This worm is the first stage of a leg drive in a toy. It goes on the knurled 2 mm shaft of a small motor that runs at 10,000 rpm.

Measured from the motor's front face, a boss ends at 1.6 mm and the shaft at 9 mm; the case leaves room up to 13 mm. The worm wheel is plastic, with 24 straight teeth of module 0.5. Its axis crosses the shaft's at a right angle, 9 mm away and 7 mm from the motor's face. The drive is greased once, for life.

When a child wrenches the leg, the wheel pushes along the worm with up to 5 N. With the motor off, the worm must not turn, since nothing else holds the leg. Two go into each toy: 200,000 a year.

Holding the leg with the motor off decides the thread. The wheel's pitch radius is 6 mm, so a 9 mm centre distance leaves the worm a pitch diameter of 6. A single start then climbs at 0.5 / 6 = 0.083, just below a greased friction of about 0.1, so the wheel can't turn it. Two starts would double the lead and let go.

At 10,000 rpm the thread slides at π x 6 mm x 167/s = 3.1 m/s on plastic. Brass carries that heat away, and free-cutting C360 can be drilled, reamed, threaded and parted in one chucking.

The wheel's tips dip into the worm over 3.5 mm each side of the centre. A length of 8 mm, starting 2.5 mm from the motor, covers that and clears the boss. The root is 4.75 mm across, which leaves 1.4 mm of brass round the 2 mm bore for the press fit.

The model, in build123d:

```python
"""Worm. Its end toward the motor is at z = 0, which lies 2.5 mm from the motor's front face."""

import math
from build123d import *

DRAFT = 0.75
WORM_MODULE = 0.5
WORM_D = 6
WORM_L = 8
M130_SHAFT = (2, 9)


def tan(a):
    return math.tan(math.radians(a))


def outline(points, grow=0.0, z=0.0):
    """A closed wire through corners (x, y) or (x, y, radius), grown all round."""
    corners = [(Vector(p[0], p[1], z), p[2] if len(p) > 2 else 0) for p in points]
    if sum(a.cross(b).Z for (a, _), (b, _) in zip(corners, corners[1:] + corners[:1])) < 0:
        corners.reverse()
    runs = []
    for (a, before), (b, r), (c, after) in zip(corners[-1:] + corners[:-1], corners, corners[1:] + corners[:1]):
        u, v = (b - a).normalized(), (c - b).normalized()
        m, n, turn = Vector(u.Y, -u.X), Vector(v.Y, -v.X), math.atan2(u.cross(v).Z, u.dot(v))
        reach = min(r * abs(math.tan(turn / 2)), (b - a).length * (0.48 if before else 0.9), (c - b).length * (0.48 if after else 0.9))
        r = reach / math.tan(turn / 2) if reach else 0
        runs.append((b - u * reach + m * grow, b - u * reach - m * r + (m + n).normalized() * (r + grow),
                     b + v * reach + n * grow) if reach else (b + (m + n) * (grow / (1 + m.dot(n))),))
    edges = []
    for this, following in zip(runs, runs[1:] + runs[:1]):
        if len(this) > 1:
            edges.append(Edge.make_three_point_arc(*this))
        edges.append(Edge.make_line(this[-1], following[0]))
    return Wire(edges)


def turned(profile, at=(0, 0)):
    """A solid of revolution from corners (r, z) or (r, z, radius)."""
    return Pos(*at) * Solid.revolve(Face(Plane.XZ * outline(profile)), 360, Axis.Z)


def cone(at, z0, z1, d, draft=DRAFT):
    """d across at z0, and wider by draft toward z1."""
    return turned(((0, z0), (d / 2, z0), (d / 2 + abs(z1 - z0) * tan(draft), z1), (0, z1)), at)


CUT = Mode.SUBTRACT


def worm_groove():
    """Radius and half width at the root and 0.1 mm beyond the tip."""
    root, tip = WORM_D / 2 - 1.25 * WORM_MODULE, WORM_D / 2 + WORM_MODULE
    return [(r, math.pi * WORM_MODULE / 4 + (r - WORM_D / 2) * tan(20)) for r in (root, tip + 0.1)]


lead, ((root, narrow), (tip, wide)) = math.pi * WORM_MODULE, worm_groove()
turn = Solid.sweep(Face(Plane.XZ * outline(((root, -narrow), (tip, -wide), (tip, wide), (root, narrow)))), Wire([Edge.make_helix(lead, lead, WORM_D / 2)]),
                   is_frenet=True)
with BuildPart() as worm:
    Cylinder(WORM_D / 2 + WORM_MODULE, WORM_L, align=(Align.CENTER, Align.CENTER, Align.MIN), rotation=(0, 0, 40))
    for k in range(-1, math.ceil(WORM_L / lead) + 1):
        add(Pos(0, 0, k * lead) * turn, mode=CUT)
    add(cone((0, 0), 0, WORM_L, M130_SHAFT[0], 0), mode=CUT)

result = worm.part
```
